Two cable sockets on each motor need a seal under their flanges, 10,000 a year in all.

The flange is 39 mm square, with a tail 27 mm across at its centre. Measure from there. M3 screws stand at ±15.5, ±15.5. The seat below has a rail along two opposite sides, from 18.3 to 19.5 out, and the flange lands on these rails with a gap of 1.2 mm between them. The other two sides are open. One seat has a round opening, up to 28.6 across; the other has a cross, 32 long each way with arms 25 wide.

Hose water, IP65, with metal at about 110 °C.

A flat shape with no steps can be cut from sheet on a steel-rule die. FKM stands the temperature.

The sheet is 1.5 thick, so the 1.2 gap squeezes it by 20 %. The hole is 28, which clears the tail by 0.5 all round. Across the rails the gasket is 36.2 wide, leaving 0.2 on each side for the rubber to spread; along them it fills the flange's full 39.

Screw holes would leave only 1.0 mm of rubber beside the rails, which tears in cutting and handling. So the corners are notched, and the screws stand in the notches with 0.1 of play. They also centre the gasket. The narrowest band left round the hole is 4.1 mm, and the screws stay outside it. Over the cross-shaped opening it bears on only 1.5 mm beside the notches, which is the place to watch in the hose test.

CAD program (FreeCAD, mm):

```python
"""Socket gasket. The four screws stand in its notched corners."""

import FreeCAD as App
import Part
from FreeCAD import Vector

SOCKET_SQUARE = 39
SOCKET_PITCH = 31
SOCKET_HOLE = 28
GASKET_T = 1.5
RAIL_W = 1.2
GASKET_PLAY = 0.2
SOCKET_BED = SOCKET_SQUARE / 2 - RAIL_W  # from the middle to a rail


def both_sides(corners):
    """Corners on one side of the x axis, and back along the other."""
    return [*corners, *[(x, -y, *r) for x, y, *r in corners[::-1]]]


def outline(corners):
    """A face from right-angled corners (x, y, radius), each one rounded."""
    points = [Vector(x, y, 0) for x, y, radius in corners]
    arcs = []
    for i, (x, y, radius) in enumerate(corners):
        corner = points[i]
        to_last = (points[i - 1] - corner).normalize()
        to_next = (points(i + 1) if callable(points) else points[(i + 1) % len(points)]) - corner
        to_next.normalize()
        inward = to_last + to_next
        centre = corner + inward * radius
        middle = centre - inward.normalize() * radius
        arcs.append((corner + to_last * radius, middle, corner + to_next * radius))
    edges = []
    for i, (start, middle, end) in enumerate(arcs):
        edges.append(Part.LineSegment(arcs[i - 1][2], start).toShape())
        edges.append(Part.Arc(start, middle, end).toShape())
    return Part.Face(Part.Wire(edges))


GASKET_HOLE = 3.2
GASKET_R = 1
NOTCH_AT = (SOCKET_PITCH - GASKET_HOLE) / 2
SOCKET_GASKET_QUARTER = [(SOCKET_SQUARE / 2, NOTCH_AT, GASKET_R), (NOTCH_AT, NOTCH_AT, GASKET_HOLE / 2), (NOTCH_AT, SOCKET_BED - GASKET_PLAY, GASKET_R)]
SOCKET_GASKET = both_sides([*SOCKET_GASKET_QUARTER, *[(-x, y, r) for x, y, r in SOCKET_GASKET_QUARTER[::-1]]])

gasket = outline(SOCKET_GASKET).extrude(Vector(0, 0, GASKET_T))
gasket = gasket.cut(Part.makeCylinder(SOCKET_HOLE / 2, GASKET_T))

result = gasket
Part.show(result)
```
